Six battery modules stand side by side in a sealed case low in an off-road vehicle, and this piece is the case's bottom and long sides. Each module measures 126 x 392 x 240 mm, at a pitch of 129 mm, and weighs 26 kg; its fixing lugs reach 446 mm across. The lugs are screwed down on two separate bars, 20 mm wide and 15 mm high, which are welded to the floor along the long walls, 212 mm from the middle. The datum is the inner floor, in the middle. Two supports run crosswise under the case, 335 mm to one side and 305 mm to the other. A separate rim that seals the lid sits on the walls, its underside 277 mm up, and separate plates close the two short ends. Drive chains pass both short ends and leave 890 mm between them. The case is hoisted by the rim. Bilge water can reach the outside, and none may get in. Make 120 a year.

One sheet bent into a U gives the floor and both long walls with no seam between them, where water would find it. Aluminium 5052-H32 of 3 mm bends without cracking, welds tight and does not rust in the bilge. The inside bend radius is 4 mm.

Inside, it is 790 mm long and 456 mm wide. The six modules take 5 x 129 + 126 = 771 mm, and their lugs leave 5 mm at each wall. The length also keeps clear of the chains.

The walls are 277 mm high and work as deep beams between the supports. The modules weigh 1,530 N, which the bars under their lugs set down 16 mm from the walls; over 640 mm, shared by two walls, that bends them with less than 2 MPa. So the thickness is set by welding and knocks. Both ends are cut square and left open for the flat end plates, which avoids folded corners that would be hard to seal.

The model, in CadQuery:

```python
"""Pack tray."""

import cadquery as cq

PACK_HALF_X = 395
PACK_HALF_Y = 228
PACK_H = 285
PACK_T = 3
PACK_RIM_T = 8
PACK_BEND_R = 4  # inside the bends

PACK_WALL_H = PACK_H - PACK_RIM_T

inside = (
    cq.Workplane("XY")
    .box(2 * PACK_HALF_X, 2 * PACK_HALF_Y, PACK_WALL_H, centered=(True, True, False))
    .edges("|X and <Z")
    .fillet(PACK_BEND_R)
)

result = (
    cq.Workplane("XY", origin=(0, 0, -PACK_T))
    .box(2 * PACK_HALF_X, 2 * (PACK_HALF_Y + PACK_T), PACK_WALL_H + PACK_T, centered=(True, True, False))
    .edges("|X and <Z")
    .fillet(PACK_BEND_R + PACK_T)
    .cut(inside)
)
```
